Beam of a robot's suspension arm. Measure from the pivot axis (forward, up) and from the robot's centre line (out), in mm.
- Pivot tube: 30 diameter, 91.5 to 149.5 out; the beam is joined to it.
- A plate for the wheel axle lies under the beam, 181 forward, with its top 15 below the axis.
- A castor plate lies on the beam from 44 forward to the pivot, with its underside 15 above the axis.
- Spring seat with a 10 mm peg on top, 106 forward, 109 out: 190 N down, 310 N at full rise.
- A buffer with a 25 mm tip meets the top, 222 forward, at 7 degrees of rise.
- Tyre load: 740 N up at worst, 181 forward, 180 out.
- Room: frame up to 89 out, brake from 128 out.
- Indoors, 800 a year, the same piece left and right.

Two loads meet here: bending towards the pivot, and twist, because the tyre stands 71 mm outboard of the beam. A closed section suits both. The plates above and below the axis fix its height at 30 mm, so it becomes a 30 × 30 × 2 mm square tube of S235, centred 109 mm out. That leaves 5 mm to the frame and 4 mm to the brake.

Where the tube meets the pivot, 740 N × 166 mm = 123 N m gives about 66 N/mm² even without the spring's relief. The twist of 53 N m adds a shear of only 17 N/mm².

The tube is sawn to 232 mm and its rear end is milled to a 30.2 mm curve, so it fits round the pivot tube with a gap fit for welding. Its front end reaches 240 mm forward, which is still 2 mm past the buffer's tip at full rise. One 10 mm hole in the top wall takes the spring seat's peg. The piece is symmetrical, so it serves either side.

CAD program (OpenSCAD, mm):

```openscad
// Rocker. Forward is -x and up is +z; the pivot axis lies at x = 204, z = 110,
// and y = 0 is the beam's middle, 109 out from the robot's centre line.

$fn = 96;

PIVOT_X = 204;
PIVOT_Z = 110;
TUBE_WALL = 2;
SPRING_X = 98;
SPRING_HOLE_D = 10;
ARM_W = 30;
ARM_H = 30;
ARM_FROM = -36;
ARM_TO = PIVOT_X - 8;
PIVOT_TUBE_D = 30;

eps = 0.1;

module rounded_rectangle(w, h, r) {
    offset(r = r)
        square([w - 2 * r, h - 2 * r], center = true);
}

module rocker() {
    difference() {
        translate([ARM_FROM, 0, PIVOT_Z])
            rotate([90, 0, 90])
                linear_extrude(height = ARM_TO - ARM_FROM)
                    difference() {
                        rounded_rectangle(ARM_W, ARM_H, 3);
                        rounded_rectangle(ARM_W - 2 * TUBE_WALL, ARM_H - 2 * TUBE_WALL, 1);
                    }

        // coped to the pivot tube
        translate([PIVOT_X, 0, PIVOT_Z])
            rotate([90, 0, 0])
                cylinder(h = ARM_W + 2 * eps, d = PIVOT_TUBE_D + 0.2, center = true);

        translate([SPRING_X, 0, PIVOT_Z + ARM_H / 2 - TUBE_WALL - eps])
            cylinder(h = TUBE_WALL + 2 * eps, d = SPRING_HOLE_D);
    }
}

rocker();
```
